We need a hand clamp for the rear post of a bench instrument that users lift off now and then. The instrument's base plate sits on the post. Take the plate's top face as z = 0. The post's M6 stud comes up through the plate and ends at z = -1. Around it the plate has an 8.0 mm reamed socket, 7 deep, and the clamp must also centre the plate on the stud through that socket.

Access is poor: a box 87 mm high stands 6 mm to the left of the stud's axis, and a much taller wall 15 mm in front of it. Fingers must reach it from above, without tools. A knock on the instrument can pull the joint with 150 N. Laboratory air, some solvent. 200 a year.

The clamp has to centre, pull down and be reachable over an 87 mm box, so it is one long nut turned from 10 mm stainless 303 bar. Its radius of 5 mm leaves 1 mm to the box.

Below the shoulder a 7.9 mm sleeve, 6.5 long, enters the 8.0 mm socket. It stops 0.5 mm short of the socket's floor, so the shoulder clamps on the plate's top. The M6 thread starts at the sleeve's end and meets 5.5 mm of stud. It is tapped 10 deep, so the stud cannot bottom. At 150 N that short engagement is lightly loaded.

The body rises 102 mm, 15 above the box, which is enough for a finger grip. The model draws these 15 mm smooth; they must be knurled, so that fingers can tighten so thin a bar. A chamfer on the sleeve helps it find a socket that the user cannot see.

The model, in CadQuery:

```python
"""Rear lock knob. Sleeve nut, M6, that clamps the plate on the rear post. Its top 15 mm are to be knurled; the knurl is not drawn."""

import cadquery as cq

PITCH = {6: 1}
LEAD_IN = 0.3
KNOB_D = 10
SOCKET_D, LOCK_SLEEVE, REAR_KNOB_L = 8, 6.5, 102  # the sleeve centres the plate through its socket; the nut is tall, so that fingers reach it above the box

SLEEVE_D = SOCKET_D - 0.1

THREAD_D, THREAD_DEPTH = 6, 10

sleeve = SLEEVE_D / 2

result = (
    cq.Workplane("XZ")
    .polyline([
        (0, -LOCK_SLEEVE),
        (sleeve - LEAD_IN, -LOCK_SLEEVE),
        (sleeve, LEAD_IN - LOCK_SLEEVE),
        (sleeve, 0),
        (KNOB_D / 2, 0),
        (KNOB_D / 2, REAR_KNOB_L - 0.6),
        (KNOB_D / 2 - 0.6, REAR_KNOB_L),
        (0, REAR_KNOB_L),
    ])
    .close()
    .revolve(360, (0, 0, 0), (0, 1, 0))
    # tapped hole, with the drill that goes ahead of the tap
    .faces("<Z")
    .workplane(origin=(0, 0, 0))
    .cboreHole(THREAD_D - PITCH[THREAD_D], THREAD_D, THREAD_DEPTH, depth=THREAD_DEPTH + 2 * PITCH[THREAD_D])
)
```
